- Upright that carries a small wind turbine outdoors. 2,000 a year.
- Heights count from its lower end, angles from the first cross bolt.
- Footing: drained clamping socket for 76.1 mm pipe, 220 deep. M12 cross bolts pass through at 40 (0°) and 120 (90°).
- Top: a welded flange with a socket 77.5 in diameter, whose floor is at 795.
- A cable with its grommet leaves at 745, 90°, through a 22 mm hole.
- An earth stud with an 8 mm pilot is welded on at 340, 125°.
- Four cable clips, each on one M4 screw from outside: at 580, 425 and 270 (78°), and at 270 (114°).
- Storm: 1,200 N from the side at 1,500. Braking torque: 70 N m.
- Rain reaches the inside too.

The socket fixes the outside at 76.1 mm, so the wall is what I can choose. At the socket's mouth the storm gives 1,200 N × 1.28 m = 1,536 N m. A 5 mm wall has 18,640 mm³ and bears 82 MPa, far below the 355 of S355. I keep the 5 mm because it makes the pole stiff, and because it gives an M4 clip screw seven turns of thread without a nut that nobody could reach.

Standard pipe is sawn to 795 mm and drilled in a jig. The cross holes are 13.5 mm through both walls and countersunk to 15.5 at their mouths, which breaks the edge all round the curved surface. The cable and earth holes pass through one wall only.

After welding, the pole is hot-dip galvanised, because the bath also protects the bore, and then powder coated. The clip holes, which the model shows at the thread's full 4 mm, are drilled 3.3 mm and tapped M4 only after both coats, since zinc would clog the threads; threadlocker on the screws seals the bare steel. The earth stud's thread and seat are masked from zinc and powder, and the flange's upper face from powder, so that they conduct.

The model, in CadQuery:

```python
"""Pole."""

import math
import cadquery as cq

JOINT_Z = 800  # the welded flange's upper face, from the pole's lower end; POLE_TOP and the other heights named _Z count from this face
POLE_D, POLE_WALL = 76.1, 5  # EN 10220 pipe DN65; its wall
MOUNT_L = 220  # so much of the pole stands in the drained clamping socket of the buyer's footing
MOUNT_BOLT_D, MOUNT_BOLTS = 12, ((0, 40), (90, 120))  # heading, and height from the pole's lower end, of two cross bolts, against turning and lifting
MOUNT_SINK_D = 15.5  # countersinks break the cross holes' edges all round the curved wall
POLE_TOP = -5
CABLE_SIDE, CABLE_Z, CABLE_HOLE_D = 90, -55, 22
LEAD_END_Z = MOUNT_L + 10 - JOINT_Z  # the leads go on from here, clear of the socket
EARTH_Z, EARTH_SIDE = LEAD_END_Z + 110, 125
EARTH_PILOT_D = 8
LEAD_D, LEAD_CLIP_PITCH = 6.4, 155  # the three wires in their sleeve
HANK_CLIP_Z = -220  # the cable's spare length is folded and bound to this clip
LEAD_CLIPS = [(LEAD_D, CABLE_SIDE, HANK_CLIP_Z - LEAD_CLIP_PITCH * k) for k in (0, 1, 2)]  # bore, side, z
EARTH_CLIP = (4.8, EARTH_SIDE, LEAD_CLIPS[-1][2])
P_CLIP_T = 1.2
P_CLIP_TAB = 6
P_CLIP_SCREW_D = 4
CLEARANCE = {4: 4.5, 5: 5.5, 6: 6.6, 8: 9, 12: 13.5}  # ISO 273


def polar(radius, angle, z=0):
    return cq.Vector(radius * math.cos(math.radians(angle)), radius * math.sin(math.radians(angle)), z)


def on_pole(angle, z):
    """The workplane touching the pole's outside at that heading and height, facing outward."""
    return cq.Workplane(cq.Plane(polar(POLE_D / 2, angle, z), xDir=polar(1, angle + 90), normal=polar(1, angle)))


def clip_loop(bore):
    """The middle of a P-clip's loop, from the seat of its screw."""
    return cq.Vector(P_CLIP_TAB + bore / 2, 0, P_CLIP_T + bore / 2)


def clip_seat(bore, side, z):
    """The workplane on the pole under a P-clip's screw."""
    loop = clip_loop(bore)
    angle = side - round(math.degrees(math.atan2(loop.x, POLE_D / 2 + loop.z)))
    return on_pole(angle, JOINT_Z + z)


CLIP_SEATS = [clip_seat(*clip) for clip in (*LEAD_CLIPS, EARTH_CLIP)]
POLE_HOLES = [(CABLE_SIDE, JOINT_Z + CABLE_Z, CABLE_HOLE_D), (EARTH_SIDE, JOINT_Z + EARTH_Z, EARTH_PILOT_D)]  # heading, height, diameter
MOUNT_HOLES = [on_pole(side + half, z) for side, z in MOUNT_BOLTS for half in (0, 180)]

pole = cq.Workplane("XY").circle(POLE_D / 2).circle(POLE_D / 2 - POLE_WALL).extrude(JOINT_Z + POLE_TOP)
for side, z, d in POLE_HOLES:
    pole = pole.copyWorkplane(on_pole(side, z)).hole(d, POLE_D / 2)
for seat in MOUNT_HOLES:
    pole = pole.copyWorkplane(seat).cskHole(CLEARANCE[MOUNT_BOLT_D], MOUNT_SINK_D, 90, depth=2 * POLE_WALL)
for seat in CLIP_SEATS:
    pole = pole.copyWorkplane(seat).hole(P_CLIP_SCREW_D, 2 * POLE_WALL)

result = pole
```
